- Holds down a slit rubber insert that grips ten cables and hoses where they enter a robot's turret.
- Datum: the insert's axis and the upper face of its seat.
- The seat is 118 mm across and 14 mm deep. The free insert is 17 mm thick and must be squeezed down flush.
- The boss round the seat is 145 mm across at its top and has four M5 threads, 11 mm deep, on a 132 mm circle at 65°, 155°, 245° and 335°.
- The lines fill a 71 mm circle and bend away just above.
- Plugs on their ends, up to 36 mm across, must pass when a line is changed.
- 60 a year; dusty indoor air.

Drawing this ring down onto the boss squeezes the insert by 17 − 14 = 3 mm, and so closes the rubber round the lines.

The bore is 100 mm. That leaves a 9 mm wide rim over the 118 mm insert, yet stays 14.5 mm clear of the lines so that they can bend away. The plugs pass through it one by one, so the ring can be a closed piece without a joint.

The outside is 144 mm, just within the boss. Four 5.5 mm holes on the 132 mm circle leave about 3 mm of metal to the edge.

It is laser cut from 3 mm S235 and painted. Being flat, it needs no bending or machining.

The model, in FreeCAD:

```python
"""Grip ring. It squeezes the cable grip into its seat, and so onto the lines."""

import math

import FreeCAD as App
import Part
from FreeCAD import Vector


def polar(r, angle, centre=(0, 0)):
    return (centre[0] + r * math.cos(math.radians(angle)), centre[1] + r * math.sin(math.radians(angle)))


def ring(count, pcd, centre=(0, 0), start=0):
    return [polar(pcd / 2, start + k * 360 / count, centre) for k in range(count)]


CLEAR = {3: 3.4, 4: 4.5, 5: 5.5, 6: 6.6, 8: 9, 10: 11, 12: 13.5, 16: 17.5}
GRIP_RING = (100, 144, 3)
GRIP_BOLTS = ring(4, 132, start=65)

bore, outside, thickness = GRIP_RING
piece = Part.makeCylinder(outside / 2, thickness)
piece = piece.cut(Part.makeCylinder(bore / 2, thickness))
for x, y in GRIP_BOLTS:
    piece = piece.cut(Part.makeCylinder(CLEAR[5] / 2, thickness, Vector(x, y, 0)))

result = piece
Part.show(result)
```
